- Leads air from a robot's dust bin to its blower, over the top of the roller's well.
- Datum: the blower's inlet axis, at the level of four posts that carry this piece. Heights are upward.
- Blower inlet: 26 mm across, facing up, 2.4 mm below the datum. A foam ring 3.3 mm thick goes between.
- Bin: its face is 97 mm behind the axis. A soft seal with an 84 x 5.8 mm sleeve, 3.4 to 9.2 mm up, has to sit in this piece's rear end, 95.5 mm behind the axis.
- Posts, 4.6 mm across, for 2.2 mm screws: 42 mm to either side, 53 behind; 35.5 mm to either side, 3 ahead.
- Room above: 14 mm.
- Suction of 2,300 Pa; dusty air, already filtered.
- A flat cover closes the top airtight.
- 100,000 yearly.

The passage is wide and flat at the bin and round at the blower, in a room 14 mm high. An open tray, moulded in ABS and closed by a cover, gives that shape with plain tools. Both pieces can be welded, so no seal is needed between them.

The tray is 11 mm high. Its floor, rear wall and round end are 1.6 mm thick; the side walls thin toward the rear, to 1.1 mm at the rim. It is 92 mm wide at the rear, enough for the 84 mm port, and narrows to a round end of 19 mm radius about the inlet. The air turns down through a 26 mm hole.

Suction of 0.0023 N/mm² on about 5,800 mm² of floor pulls with 13 N, spread over the whole tray. Inside corners along the floor are rounded with 0.8 mm; the two upright ones at the rear are sharp, which so light a load allows.

Four ears level with the floor rest on the posts. They lie outside the walls, so no screw opens the air path. A slide in the mould forms the rear window.

CAD program (CadQuery, mm):

```python
"""Duct, drawn upside down: z runs downward, and the posts' level is z = 49. The blower's axis is at x = 0, y = 25, and the bin lies toward -y."""

from math import acos, atan2, cos, degrees, hypot, radians, sin, tan
import cadquery as cq


def polar(r, angle, about=(0, 0)):
    return about[0] + r * cos(radians(angle)), about[1] + r * sin(radians(angle))


def both(*points):
    """Each point and its mirror image across the centre line."""
    return [(side * x, y) for x, y in points for side in (1, -1)]


THIN = 1.6
RIB_DRAFT = 0.6
THIN_ROOT_R = 0.8
SMALL_CLEAR_D = 2.5
BLOWER_AT = (0, 25)
BLOWER_EYE = 26
DUCT_Z, DUCT_X, DUCT_END_R = (38, 49), 46, 19
DUCT_EARS = both((42, -28))
DUCT_LUGS = both((35.5, 28))  # the duct stands on the base alone, and touches the blower only by its gasket
PORT_X, PORT_Z = 42, (39.8, 45.6)
BAY_Y = -70.5


def wrap(z, *circles):
    """The outline, at height z, of a band stretched round circles (centre, radius), taken anticlockwise."""
    pairs = list(zip(circles, circles[1:] + circles[:1]))
    normals = [degrees(atan2(b[1] - a[1], b[0] - a[0]) - acos((ra - rb) / hypot(b[0] - a[0], b[1] - a[1]))) for (a, ra), (b, rb) in pairs]
    first, first_r = circles[0]
    band = cq.Workplane("XY", origin=(0, 0, z)).moveTo(*polar(first_r, normals[-1], first))
    for ((a, ra), (b, rb)), before, normal in zip(pairs, normals[-1:] + normals, normals):
        band = band.threePointArc(polar(ra, before + (normal - before) % 360 / 2, a), polar(ra, normal, a))
        band = band.lineTo(*polar(rb, normal, b))
    return band.close()


def duct_plan(grow, overrun=0):
    """The duct's outline, its sides tangent to the round end and run on past the rear by the overrun."""
    r = DUCT_END_R + grow
    x, rear = DUCT_X + grow, BAY_Y - grow
    dx, dy = x - BLOWER_AT[0], rear - BLOWER_AT[1]
    way = degrees(atan2(dy, dx) + acos(r / hypot(dx, dy)))
    nose = polar(r, way, BLOWER_AT)
    x, rear = x + overrun * tan(radians(way)), rear - overrun
    return (
        cq.Workplane("XY", origin=(0, 0, DUCT_Z[0]))
        .moveTo(-x, rear)
        .lineTo(x, rear)
        .lineTo(*nose)
        .threePointArc((0, BLOWER_AT[1] + r), (-nose[0], nose[1]))
        .close()
    )


def duct_window():
    return (
        cq.Workplane("XY")
        .box(2 * PORT_X, THIN + 1.6, PORT_Z[1] - PORT_Z[0], centered=(True, False, True))
        .edges("|Y")
        .fillet(2)
        .translate((0, BAY_Y - 1, sum(PORT_Z) / 2))
    )


def make_duct():
    z0, z1 = DUCT_Z
    # the sides lean out toward the plate, and the rear is cut square
    duct = duct_plan(0, overrun=5).extrude(z1 - z0, taper=-RIB_DRAFT)
    duct = duct.intersect(
        cq.Workplane("XY", origin=(0, BAY_Y, z0 - 1)).box(120, 100 - BAY_Y, z1 - z0 + 2, centered=(True, False, False))
    )
    for x, y in DUCT_EARS + DUCT_LUGS:
        duct = duct.union(wrap(z1 - THIN, ((x, y), 4.2), ((0.45 * x, y), 6)).extrude(THIN))

    cavity = duct_plan(-THIN).extrude(z1 - THIN - z0, taper=RIB_DRAFT).faces(">Z").edges().fillet(THIN_ROOT_R)
    holes = cq.Workplane("XY", origin=(0, 0, z1 - 3))
    eye = holes.pushPoints([BLOWER_AT]).circle(BLOWER_EYE / 2).extrude(4)
    screws = holes.pushPoints(DUCT_EARS + DUCT_LUGS).circle(SMALL_CLEAR_D / 2).extrude(4)
    return duct.cut(cavity).cut(duct_window()).cut(eye).cut(screws)


result = make_duct()
```
